Under a delivery drone, a flat rail 12.7 mm wide and 5 mm thick lies across the top of a 20 mm carbon tube and carries a cargo tray. This part ties the two together from below, so that the rail can't lift, slide along the tube or rattle. The rail has M3 threads 17 mm to each side of the tube's axis. The weight of the cargo rests on the tube directly; what is left for this joint is about 20 N along the tube in a hard landing. The tube's axis is 14.5 mm above the ground, which the part must not touch. The tube's wall is only 1 mm, so it must not be pinched at a point. Wet grass and grit are usual. Each drone has four, which makes 40,000 a year.

A thin carbon tube wants an even grip, so the saddle is a U that fits the tube's lower half and runs straight up on both sides to two ears. It is moulded in PA6-GF30, which is stiff but won't cut into the carbon as a metal edge might.

The ears stop 0.4 short of the rail. When the M3 screws are tightened, they draw the tube up against the rail before the ears can touch it, so the joint is always clamped. The ears are 5 thick, and M3 x 10 screws then reach about 4.6 into the rail's threads.

Ground clearance limits the bottom. With a 2 mm wall the saddle reaches 12 below the axis and clears hard ground by 2.5. It is as long as the rail is wide, 12.7, so nothing sticks out to catch grass. The U opens upward with slightly leaning sides and leaves a two-part mould freely.

The part in CadQuery (millimetres):

```python
"""Saddle. Draws the skid up against a rail; origin on the skid's axis."""

import cadquery as cq

SIDES = (1, -1)
DRAFT = 1
M3_CLEAR = 3.4
SKID_D = 20
BAR_W = 12.7
SADDLE_SCREW, SADDLE_WALL, SADDLE_GAP, SADDLE_EAR = 17, 2, 0.4, 5


def drafted(length, width, r, z0, z1, draft=DRAFT):
    """An extrusion that narrows from z0 down to z1."""
    corners = cq.Sketch().rect(width, length).vertices().fillet(r)
    return cq.Workplane("YX", origin=(0, 0, z0)).placeSketch(corners).extrude(z0 - z1, taper=draft)


r, top = SKID_D / 2, SKID_D / 2 - SADDLE_GAP
outer, ear = r + SADDLE_WALL, SADDLE_SCREW + 5
mouth = r + 0.3 * top / outer

saddle = (
    cq.Workplane("YZ")
    .moveTo(-outer, 0)
    .threePointArc((0, -outer), (outer, 0))
    .lineTo(outer + 0.2, top - SADDLE_EAR)
    .lineTo(ear, top - SADDLE_EAR)
    .lineTo(ear, top)
    .lineTo(mouth, top)
    .lineTo(r, 0)
    .threePointArc((0, -r), (-r, 0))
    .lineTo(-mouth, top)
    .lineTo(-ear, top)
    .lineTo(-ear, top - SADDLE_EAR)
    .lineTo(-outer - 0.2, top - SADDLE_EAR)
    .close()
    .extrude(BAR_W, both=True)
    .intersect(drafted(BAR_W, 2 * ear - 1, 3, top, -outer - 1))
    .faces(">Z")
    .workplane(origin=(0, 0, top))
    .pushPoints([(0, s * SADDLE_SCREW) for s in SIDES])
    .hole(M3_CLEAR)
)

result = saddle
```
